The backrest of a folding chair slips over two upright posts in sewn cloth pockets, and each pocket needs its top closed so that the backrest can't slide down. The pocket is 28.2 mm across outside, centred on the post, and its sides narrow at about 19 degrees to a seam 40 mm away; its top edge dips by 20 degrees from that seam, to about 20 mm below the backrest's top at the far side. The post ends in a 25 mm rubber plug with a 1.2 mm rounded edge, 9 mm below the backrest's top. The binding along the top stops 37 mm from the post's axis, it is all outdoors, and we need 100,000 a year.

The corner curves two ways, round the post and over its top, and a folded flat sheet can't do that without pleats. So this is a separate hood, drawn warm over a former from the 1 mm coated cloth and then trimmed.

Inside, it fits the pocket's 14.1 mm radius and follows its narrowing sides. The end toward the seam is open and stops at 37 mm, where the binding ends.

The skirt is 30 mm deep. At the far side the pocket's edge has dipped by 20 mm, which still leaves about 10 mm of lap to sew through.

A shoulder of 17 mm radius rounds the outer corner. Its inside rests on the plug's rounded edge, so the backrest hangs from a smooth curve and not from a cut tube. The shape leaves the former in one straight pull.

The model, in FreeCAD:

```python
"""Pocket top."""

import FreeCAD as App
import Part
from FreeCAD import Vector
from math import asin, atan2, cos, hypot, sin

TUBE_D = 25
CLOTH_T = 1
SEAM_GAP = 0.1
SEAM_SET_IN = 40  # tube centre to the seam of its sleeve
TAPE_T = 0.5
SHOULDER_R = 17  # of the back's upper corners
POCKET_TOP_H = 30  # laps the pocket's sloping top edge by about 10 or more
POCKET_TOP_L = 37  # from the post to the end of the top binding
TUBE_R = TUBE_D / 2

POCKET_R = TUBE_R + TAPE_T + SEAM_GAP
SEAM_DROP = -(CLOTH_T + SEAM_GAP) / 2
POCKET_FLANK = asin((POCKET_R + CLOTH_T / 2) / hypot(SEAM_SET_IN, SEAM_DROP)) + atan2(SEAM_DROP, SEAM_SET_IN)  # radians


def pocket_shape(inset, length=POCKET_TOP_L, height=POCKET_TOP_H):
    """The back's upper corner, so far inside its skin. The post stands on the z axis, the seam lies toward -x, and the top at z = 0."""
    r, flank = POCKET_R + 2 * CLOTH_T - inset, POCKET_FLANK
    touch_x, touch_y, end_y = -r * sin(flank), r * cos(flank), (r - length * sin(flank)) / cos(flank)
    block = Part.makeBox(
        2 * length, 2 * TUBE_D, 2 * height,
        Vector(r + 0.01 - 2 * length, -TUBE_D, -inset - 2 * height),
    )
    corner = [e for e in block.Edges if e.CenterOfMass.x > r and e.CenterOfMass.z > -inset - 0.01]
    shoulder = block.makeFillet(SHOULDER_R - inset, corner)
    sides = Part.makePolygon([
        Vector(touch_x, touch_y, 0),
        Vector(-length, end_y, 0),
        Vector(-length, -end_y, 0),
        Vector(touch_x, -touch_y, 0),
    ])
    nose = Part.Arc(Vector(touch_x, -touch_y, 0), Vector(r, 0, 0), Vector(touch_x, touch_y, 0)).toShape()
    profile = Part.Face(Part.Wire(sides.Edges + [nose]))
    return profile.extrude(Vector(0, 0, -height)).common(shoulder)


# a hood that is sewn over the pocket, as a folded sheet takes no double curve
result = pocket_shape(0).cut(pocket_shape(CLOTH_T))
Part.show(result)
```
